This part joins a steering servo to the round vacuum unit that it turns. Measure from the steering axis, x ahead, y left.

Above is the servo's horn, 28 mm across, with eight M2.5 threads on a 22 mm circle, the first on x, and a 10 mm pilot 2 mm long. Below is the unit's cover, with M4 threads at (54, ±68) and (−66, ±58). The cover's face lies 4.5 mm under the horn's. A round panel, 143 mm across, rises 1.3 mm above that face, but is dished to 2 mm below it within 60 mm across the axis. A plug 15 mm across stands up at (−14, −86), and its lead bends in toward the axis.

The joint carries 115 N downward, up to 9 N·m of tilt in any direction and 6.4 N·m about the axis. Indoor use. Eight a year.

Between horn and panel there are 3.2 mm, so I take 3 mm sheet: 0.2 mm stays free over the panel when unloaded, and 1.5 mm is left to make up at the four threads. At full load the middle sinks by about 115 × 120³ / (48 × 69,000 × 248) = 0.24 mm from bending along x. It stands on four points, so it bends across as well, which adds up to about as much again. The dish takes that, but whether the plate touches the panel's rim is to be tested. Everything lies in one plane, which suits laser-cut 6061-T6, tumbled and painted black.

The section across the axis is about 110 mm wide after the holes. The load gives 115 × 54 × 66 / 120 = 3.4 N·m there and the tilt up to 5 N·m. Over a section modulus of 165 mm³ that is about 51 MPa on average. But the load comes in through the 28 mm horn, so the stress peaks at the horn's edge. Toward the farther threads the moment there is (115 × 54 / 120 + 9,000 / 120) × 52 = 6,600 N·mm. If a strip only as wide as the horn took it all, its 42 mm³ would see about 157 MPa. 6061-T6 yields at about 275 MPa, so the plate holds.

A 10.2 mm hole centres the plate on the horn's pilot, so the 2.7 mm screw holes needn't locate it. The screw heads sit underneath, in the panel's dish. The corners have 8 mm radii round 4.5 mm holes. The sides draw in to a waist of about 121 mm, which leaves some 18 mm beside the plug for its lead.

The part in OpenSCAD (millimetres):

```openscad
// Adapter plate.

$fn = 96;

CLEAR_2_5 = 2.7;  // clearance holes
CLEAR_4 = 4.5;
HORN_PCD = 22;
HORN_HOLES = 8;
HORN_PILOT = 10;
ADAPTER_T = 3;
ADAPTER_R = 8;
ADAPTER_WAIST = [-10, 60];
ADAPTER_HOLES = [[54, 68], [-66, 58]];
WAIST_FILLET = 30;
eps = 0.01;

// The points and their twins across y = 0.
function both(points) = [for (p = points, side = [1, -1]) [p.x, side * p.y]];

// A closed outline from its half on the +y side.
function around(half) = concat(
    half,
    [for (i = [len(half) - 1 : -1 : 0]) [half[i].x, -half[i].y]]
);

// Upright holes through the plate.
module holes(points, d) {
    for (p = points)
        translate([p.x, p.y, -eps])
            cylinder(d = d, h = ADAPTER_T + 2 * eps);
}

HORN_POINTS = [
    for (k = [0 : HORN_HOLES - 1])
        HORN_PCD / 2 * [cos(360 * k / HORN_HOLES), sin(360 * k / HORN_HOLES)]
];

module adapter_outline() {
    // round the inner corners at the waist
    offset(r = -WAIST_FILLET) offset(delta = WAIST_FILLET)
        offset(r = ADAPTER_R)
            polygon(around([
                ADAPTER_HOLES[0],
                [ADAPTER_WAIST.x, ADAPTER_WAIST.y - ADAPTER_R],
                ADAPTER_HOLES[1]
            ]));
}

difference() {
    linear_extrude(ADAPTER_T) adapter_outline();
    holes(both(ADAPTER_HOLES), CLEAR_4);
    holes(HORN_POINTS, CLEAR_2_5);
    holes([[0, 0]], HORN_PILOT + 0.2);  // centres on the horn
}
```
